An air gripper has to stand square between two uprights whose inner faces are 120 mm apart, and this piece carries it. Its datum is the centre of the gripper's underside, 48 x 32 mm, which has M3 threads 4.8 mm deep on 26 x 26 mm and 2.5 mm locating holes, 3 mm deep, at y = ±13 mm. Two air elbows, 7.6 mm across, hang at x = 36 mm, y = ±7 mm and reach 10 mm below the datum. At each end a support 30 mm wide, its end 43 mm from the centre and its top 4.2 mm below the datum, offers M4 threads at x = ±48 mm, y = ±9 mm. The worst load is 24 N along x, 73 mm up. Two are made a year.

The gripper's squareness depends on one flat face and two dowels, so I mill the shelf from 6061-T6 plate and cut that face and the dowel holes in one set-up. It is 108 x 35 x 5 mm.

The elbows hang lower than the shelf is thick, so they need a window of 15 x 25 mm. A second one on the other side keeps the piece symmetrical. Beside a window 10 x 5 mm of metal remains: 24 x 73 N mm over the 96 mm between end screws gives 18 N, and 18 x 21 mm on 42 mm³ is 9 MPa.

The M3 screws come from below into 6 mm bores, 3 mm deep, so their heads are flush and an M3x6 has 4 mm of thread. The dowels sit 3.5 mm deep and stand 2.5 mm up.

Rebates 30.5 mm wide and 0.8 mm deep under the ends drop over the supports. Their 3.5 mm corners lie beyond the supports' square ends.

The model, in build123d:

```python
"""Shelf. Its underside is z = 0; the datum, the centre of the gripper's underside, is at z = 5."""

from build123d import *

CLEARANCE = {2.5: 2.9, 3: 3.4, 4: 4.5, 5: 5.5, 6: 6.6, 8: 9}  # ISO 273, medium
LEAD = 0.3  # the mouth of a dowel's hole is this much wider than the dowel
DOWEL = 2.5
DOWEL_SEAT = 3.5
DOWEL_FIT = 0.02  # a dowel's hole is reamed this much under to grip it
SHELF_L, SHELF_W, SHELF_T, SHELF_R = 108, 35, 5, 1
SHELF_SCREW_PITCH = (96, 18)
WINDOW_X, WINDOW, WINDOW_R = 34.5, (15, 25), 3.5
MOUNT_BORE, MOUNT_BORE_DEPTH = 6, 3  # for the gripper's screws
REBATE_L, REBATE_W, REBATE_DEPTH, REBATE_R = 14.5, 30.5, 0.8, 3.5  # under each end of the shelf, it locates a support
MOUNT_PITCH = (26, 26)
STAND = (Align.CENTER, Align.CENTER, Align.MIN)
HANG = (Align.CENTER, Align.CENTER, Align.MAX)


def grid(pitch):
    """The four places of a centred rectangular hole pattern."""
    return [(i * pitch[0] / 2, j * pitch[1] / 2) for i in (1, -1) for j in (-1, 1)]


def sink(d, depth):
    """A flat-bottomed hole at the current locations."""
    Cylinder(d / 2, depth, align=HANG, mode=Mode.SUBTRACT)


def mouth(d):
    """A 90 degree countersink, d across."""
    Cone(0, d / 2, d / 2, align=HANG, mode=Mode.SUBTRACT)


def dowel_seat(d, depth):
    """The dowel is pressed in until it stands on the floor."""
    sink(d - DOWEL_FIT, depth)
    mouth(d + LEAD)


with BuildPart() as shelf:
    with BuildSketch():
        RectangleRounded(SHELF_L, SHELF_W, SHELF_R)
        with GridLocations(2 * WINDOW_X, 0, 2, 1):
            RectangleRounded(*WINDOW, WINDOW_R, mode=Mode.SUBTRACT)
        with Locations(*grid(SHELF_SCREW_PITCH)):
            Circle(CLEARANCE[4] / 2, mode=Mode.SUBTRACT)
        with Locations(*grid(MOUNT_PITCH)):
            Circle(CLEARANCE[3] / 2, mode=Mode.SUBTRACT)
    extrude(amount=SHELF_T)
    with BuildSketch():
        with GridLocations(SHELF_L, 0, 2, 1):
            RectangleRounded(2 * REBATE_L, REBATE_W, REBATE_R)
    extrude(amount=REBATE_DEPTH, mode=Mode.SUBTRACT)
    with Locations(*[(0, s * MOUNT_PITCH[1] / 2, SHELF_T) for s in (1, -1)]):
        dowel_seat(DOWEL, DOWEL_SEAT)
    with Locations(*grid(MOUNT_PITCH)):
        Cylinder(MOUNT_BORE / 2, MOUNT_BORE_DEPTH, align=STAND, mode=Mode.SUBTRACT)

result = shelf.part
```
